- Drives a rubber track on a pool robot and passes power on to a brush gear.
- Datum: end face of the chassis boss, outward positive, on the axle's centre line (mm).
- Axle 7.85 diameter. Two bushes, bore 8, seat 10, 7.5 long including a 1 mm flange of 15; both flanges must fit between 0 and the side cover's cup at 21.5.
- Track: inside radius 77, from −10.7 to 31.3. Its lugs run from 4.7 to 26.9, 5 high, 8.4 wide at the root, 36 to a turn.
- Side cover's rim at 27.3.
- Two 17-tooth gears, module 1.5, 20°, centres 53.25 from the axle, teeth from −7.2 to 0.8.
- Brush gear, driven by one of these two and clear of the wheel: centre 59.0 from the axle, 28.5 across its teeth, which also run from −7.2 to 0.8.
- Chassis ribs reach −9.2 beyond a radius of 30, and rise to −0.7 at the axle.
- Load: 141 N at the gear teeth in a jam; 75 N track pull.
- Runs wet in chlorinated water at 27 rpm. 60,000 a year.

Gear, track teeth and hub are one acetal moulding, so no joint carries the torque. Acetal runs wet without grease and hardly swells. The mould parts at the 3 mm web, with the gear on one side and the track teeth on the other.

The centre distance fixes the gear at 54 teeth. It overlaps its mates by 7.5 mm, so a jam gives 141 / (7.5 × 1.5 × 0.41) = 31 MPa at the tooth root, about half of acetal's yield strength.

Inboard, a plain ring carries the track. Outboard, 36 teeth stand on a drum 5.6 mm below the running surface, which leaves the lugs 0.6 mm of depth. The ring's outer face ends 0.4 mm from the lugs and guides them sideways.

The hub is 19 mm long, which leaves 0.5 mm of end play with both bush flanges. Twelve ribs join it to the drum.

CAD program (build123d, mm):

```python
"""Drive wheel. z points outward; z = 0 lies at 1.3 from the brief's datum."""

import math
from build123d import *

SIDES = (-1, 1)
CUT = Mode.SUBTRACT
WHEEL_R = 77
LUG_H = 5
WHEEL_TEETH = 36
WEB_X = 187
WEB = 3
HUB_L = 19
HUB_D = 16.5
BUSH_D = 10
BUSH_L = 7.5
BUSH_FLANGE = 1
MODULE = 1.5
WHEEL_GEAR = 54
GEAR_W = 8
BACKLASH = 0.3
COVER_X = 213


def tan(degrees):
    return math.tan(math.radians(degrees))


class Turned(BasePartObject):
    """A body of revolution about z from its (r, z) corners."""

    def __init__(self, *corners, mode=Mode.ADD):
        super().__init__(Solid.revolve(Face(Wire.make_polygon([(r, 0, z) for r, z in corners])), 360, Axis.Z), mode=mode)


class Peg(Turned):
    """A round boss or cored hole from z = root to z = tip, d across at its tip."""

    def __init__(self, d, root, tip, draft=1.0, mode=Mode.ADD):
        super().__init__((0, root), (d / 2 + abs(tip - root) * tan(draft), root), (d / 2, tip), (0, tip), mode=mode)


def rounded(w, l, r, z):
    with BuildSketch(Plane.XY.offset(z)) as outline:
        if r >= l / 2 - 0.01:
            SlotOverall(w, l)
        elif r > 0:
            RectangleRounded(w, l, r)
        else:
            Rectangle(w, l)
    return outline.sketch.wire()


class Pad(BasePartObject):
    """A rib, block or pocket from z = root to z = tip, w by l with corners r at its root."""

    def __init__(self, w, l, root, tip, r=0.0, draft=1.0, mode=Mode.ADD):
        lean = abs(tip - root) * tan(draft)
        super().__init__(Solid.make_loft([rounded(w, l, r, root), rounded(w - 2 * lean, l - 2 * lean, r and r - lean, tip)], True), mode=mode)


def gear(teeth):
    """Involute teeth, 20 degrees, one of them centred on +x."""
    pitch = MODULE * teeth / 2
    base, root, tip = pitch * math.cos(math.radians(20)), pitch - 1.25 * MODULE, pitch + MODULE
    involute = lambda r: math.tan(math.acos(base / r)) - math.acos(base / r)
    half = lambda r: math.degrees((math.pi * MODULE - BACKLASH) / 4 / pitch + involute(pitch) - involute(max(r, base)))
    low, edges = max(base, root), []
    for k in range(teeth):
        at = lambda r, way, k=k: Vector(r, 0).rotate(Axis.Z, 360 * k / teeth + way * half(r))
        for way in SIDES:
            edges.append(Edge.make_three_point_arc(at(low, way), at((low + tip) / 2, way), at(tip, way)))
            if low > root:
                edges.append(Edge.make_line(at(root, way), at(low, way)))
        edges += [Edge.make_line(at(tip, -1), at(tip, 1)), Edge.make_line(at(root, 1), at(root, -1, k + 1))]
    return Face(Wire(edges))


def toothed_wheel(r, teeth, ribs):
    """Inboard a plain ring carries the track; outboard, teeth take its lugs. z = 0 is the web's inner face."""
    drum, wide = r - LUG_H - 0.6, COVER_X - 1.5 - WEB_X
    with BuildPart() as wheel:
        Turned((0, 0), (r - 2.9, 0), (r - 2.7, -10), (r - 0.2, -10), (r, 0), (r, WEB), (drum, WEB), (drum - 0.25, wide), (drum - 2.6, wide), (drum - 2.85, WEB),
               (HUB_D / 2 + 0.2, WEB), (HUB_D / 2, HUB_L), (0, HUB_L))
        tooth = lambda z, less: Wire.make_polygon([(x, y, z) for x, y in ((drum - 1, -2.4 + less), (r - 0.05 - less, -1.6 + less), (r - 0.05 - less, 1.6 - less), (drum - 1, 2.4 - less))])
        with PolarLocations(0, teeth, 180 / teeth):
            add(Solid.make_loft([tooth(WEB, 0), tooth(wide, 0.25)], True))
        with PolarLocations((drum - 1.5 + HUB_D / 2 - 1) / 2, ribs, 180 / ribs):
            Pad(drum - HUB_D / 2 - 0.5, 2.2, WEB, HUB_L - 2, draft=0.7)
        seat, deep = BUSH_D / 2, BUSH_L - BUSH_FLANGE + 0.2  # each end: lead-in, drafted mouth and land; boss and cover trap the bush by its flange
        half = [(seat + 0.35, 0), (seat + 0.05, 0.3), (seat, deep - 2.9), (seat, deep), (seat - 0.3, deep)]
        Turned((0, 0), *half, (seat - 0.35, HUB_L / 2), *[(r, HUB_L - z) for r, z in reversed(half)], (0, HUB_L), mode=CUT)
    return wheel.part


with BuildPart() as wheel:
    add(toothed_wheel(WHEEL_R, WHEEL_TEETH, 12))
    extrude(gear(WHEEL_GEAR), GEAR_W, dir=(0, 0, -1))
    Peg(MODULE * WHEEL_GEAR - 9.5, -GEAR_W, 0, mode=CUT)

result = wheel.part
```
